A quadcopter's battery and camera ride on a top plate over eight posts; this is the front post, 800 a year. Its foot sits in a round recess, 5.4 mm across and 0.5 deep, in a lower plate, and its upper end must lie 27.5 mm above that plate's face. An M3 screw enters from below by up to 4.8 mm, and the buyer puts another M3 in from above. At full thrust the load on the top plate comes to 29 N, about 4 N a post, and it can act sideways in a turn. Someone must be able to hold the post with a small spanner while the screws are tightened, and low weight matters.

Recess and seat height give the length, 27.5 + 0.5 = 28 mm. Hexagon bar brings its own spanner flats, so the post is only sawn, faced, tapped and anodised. At 4.5 across the flats it measures 5.2 over the corners and drops into the 5.4 recess.

A 2.5 mm hole runs right through, and M3 is tapped 7 mm deep at each end, more than the lower screw's 4.8. The thread leaves 0.75 mm of wall at the flats. A 4 N side load at the top gives 4 × 28 = 112 N mm at the foot, about 14 MPa in the threaded section, which is little for 7075-T6.

In this alloy the post weighs about 1 g; steel would be nearly three times that. The ends have 0.4 mm chamfers over the hexagon's corners, so they seat flat without burrs.

CAD program (CadQuery, mm):

```python
"""Long standoff."""

import math
import cadquery as cq

POST_FLATS = 4.5
POST_LONG = 28
POST_THREAD = 7
POST_CHAMFER = 0.4
POST_D = POST_FLATS / math.cos(math.radians(30))  # over the hexagon's corners
length = POST_LONG

blank = (
    cq.Workplane("XY")
    .circle(POST_D / 2 + 0.1)
    .extrude(length)
    .edges("%CIRCLE")
    .chamfer(POST_CHAMFER + 0.1)
)

result = (
    cq.Workplane("XY")
    .polygon(6, POST_D)
    .extrude(length)
    .intersect(blank)
    .faces(">Z").workplane().hole(2.5)
    # M3 at both ends
    .faces(">Z").workplane().hole(3, POST_THREAD)
    .faces("<Z").workplane().hole(3, POST_THREAD)
)
```
